- Where a drone's elevon begins, one rib must join the wing's skins, end two foam cores and support the elevon's inner pivot.
- Datum: leading edge at this station, and the chord plane. Thickness available: up to 3.5 mm.
- Section: chord 421; deepest at 30%, where the skins' outsides lie at +21 and -9. The skins are 0.5 thick.
- A 22 mm spar tube passes 131 behind the leading edge and 6 above the chord plane, swept 27° to the rib's normal. A bundle of thin leads passes at 201, at the same height.
- The pivot's block is bonded on the inboard face. Its 5.4 mm nose reaches through at 319, 2 above the chord plane, at 22.4° to the normal.
- Pivot load: up to 110 N square to the hinge, when the servo stalls.
- 300 a year.

The 110 N from the pivot runs mostly in the rib's own plane, where a thin plate is stiff. I use 3 mm plywood, cut by laser and bonded to skins, spar and cores.

The spar nearly fills the section here. Its hole leaves about 3 mm of wood above and below, so the rib relies on the skins bonded along its edge. The hole is an ellipse, as the tube passes at 27° through a square cut.

The pivot's nose is slanted too: 5.4 / cos 22.4° + 3 x tan 22.4° = 7.1 mm. An 8 mm round hole clears it, so the bonded block sets the hinge line and the rib doesn't. The leads get an elliptical hole of about 15 x 12 mm.

Three slots, each 34 mm long, take out weight ahead of the spar and between leads and pivot. No slot is cut behind the leads' hole nearer to the pivot than 45 mm, where the load enters.

The part in FreeCAD (millimetres):

```python
"""Elevon rib. In the finished plate x runs aft and y up from the chord plane; the leading edge at this station lies at x = 499."""

import math
import FreeCAD as App
import Part
from FreeCAD import Vector

BOND = 0.1
PLY = 3
SWEEP = 29.5
HALF_SPAN = 1400
CHORDS = (600, 316)  # at the middle and at the tip
DEPTHS = (54, 15)
EDGE_R = 2.5  # the trailing edge's round, and the least one at the nose
CAMBER = 1.7
STATIONS = (0, 0.0003, 0.0012, 0.004, 0.01, 0.025, 0.05, 0.1, 0.18, 0.3, 0.45, 0.6, 0.75, 0.88, 1)
SKIN = 0.5
SPAR_SWEEP = 27
SPAR_Y, SPAR_Z = 181, 6
PANEL_SPAR = (22, 20)
CABLE_LINE = 70
ELEVON_RIB_X = 882
RIB_WAY = 12
ELEVON_X = (886, 1386)
HINGE_U = 0.76
SIDES = (1, -1)


def cos(angle):
    return math.cos(math.radians(angle))


def tan(angle):
    return math.tan(math.radians(angle))


def foil(x, u, side, inset=0.0):
    """A point of the upper (1) or lower (-1) side at the share u of the chord, inset under the surface."""
    ends = []
    for k in (0, 1):
        def core(t):
            s = t * t
            half = 5 * (0.2969 * t - 0.126 * s - 0.3516 * s**2 + 0.2843 * s**3 - 0.1036 * s**4)  # NACA four-digit thickness
            return Vector(k * HALF_SPAN, k * HALF_SPAN * tan(SWEEP) + EDGE_R + s * (CHORDS[k] - 2 * EDGE_R), (DEPTHS[k] - 2 * EDGE_R) * (CAMBER * s * (1 - s) ** 2 + side * half))

        t = math.sqrt(u)
        way = (core(t + 1e-5) - core(t - 1e-5)).normalize()
        ends.append(core(t) + Vector(0, -way.z, way.y) * (side * (EDGE_R - inset)))
    return ends[0] + (ends[1] - ends[0]) * (x / HALF_SPAN)


def mean_line(x, u):
    return (foil(x, u, 1, EDGE_R) + foil(x, u, -1, EDGE_R)) * 0.5


def spar(x, behind=0):
    """A point on the spar's line, or on a line behind it."""
    return Vector(x, SPAR_Y + behind + x * tan(SPAR_SWEEP), SPAR_Z)


HINGE_ENDS = [mean_line(x, HINGE_U) for x in ELEVON_X]
HINGE_WAY = HINGE_ENDS[1] - HINGE_ENDS[0]
ELEVON_L = ELEVON_X[1] - ELEVON_X[0]


def rib_edge(x, u, side):
    """A point of a rib's square-cut edge, low enough for both of its faces to clear the swept skin."""
    here = foil(x, u, side)
    across, way = foil(x + PLY / 2, u, side) - here, (foil(x, u * 1.001, side) - here).normalize()
    point = foil(x, u, side, SKIN + BOND + abs(across.y * way.z - across.z * way.y))
    return Vector(point.y, point.z, 0)


def slot(middle, length, width):
    """A cutter for a round-ended slot along x, longer than the plate is thick."""
    r = width / 2
    a = length / 2 - r
    wire = Part.Wire([
        Part.LineSegment(Vector(-a, -r, 0), Vector(a, -r, 0)).toShape(),
        Part.Arc(Vector(a, -r, 0), Vector(a + r, 0, 0), Vector(a, r, 0)).toShape(),
        Part.LineSegment(Vector(a, r, 0), Vector(-a, r, 0)).toShape(),
        Part.Arc(Vector(-a, r, 0), Vector(-a - r, 0, 0), Vector(-a, -r, 0)).toShape(),
    ])
    return Part.Face(wire).extrude(Vector(0, 0, 2 * PLY)).translated(Vector(middle.y, middle.z, -PLY))


def rib(x, passes, lightening, end=0.99, nose=0.01):
    """passes: diameter and distance behind the spar of all that runs through it. lightening: shares of the chord."""
    shares = [nose, *(u for u in STATIONS if nose < u < end - 0.05), end]
    edges = []
    for side in SIDES:
        curve = Part.BSplineCurve()
        curve.interpolate([rib_edge(x, u, side) for u in shares])
        edges.append(curve.toShape())
    upper, lower = edges
    front, back = (Part.LineSegment(rib_edge(x, u, 1), rib_edge(x, u, -1)).toShape() for u in (nose, end))
    wires = [Part.Wire([upper, back, lower, front])]
    for d, behind in passes:
        middle = Vector(spar(x, behind).y, SPAR_Z, 0)
        ellipse = Part.Ellipse(middle, d / 2 / cos(SPAR_SWEEP) + PLY / 2 * tan(SPAR_SWEEP) + 2 * BOND, d / 2 + BOND)
        wires.append(Part.Wire([ellipse.toShape()]))
    profile = Part.makeFace(wires, "Part::FaceMakerBullseye")
    plate = profile.extrude(Vector(0, 0, PLY / 2)).fuse(profile.extrude(Vector(0, 0, -PLY / 2))).removeSplitter()
    for u in lightening:
        middle, depth = mean_line(x, u), (foil(x, u, 1) - foil(x, u, -1)).Length
        plate = plate.cut(slot(middle, 34, round(depth - 14)))
    return plate


hinge = HINGE_ENDS[0] + HINGE_WAY * ((ELEVON_RIB_X - ELEVON_X[0]) / ELEVON_L)
plate = rib(ELEVON_RIB_X, [(PANEL_SPAR[0], 0), (RIB_WAY, CABLE_LINE)], (0.11, 0.2, 0.6))
plate = plate.cut(Part.makeCylinder(4, 2 * PLY, Vector(hinge.y, hinge.z, -PLY)))  # for the hinge block's nose

result = plate
Part.show(result)
```
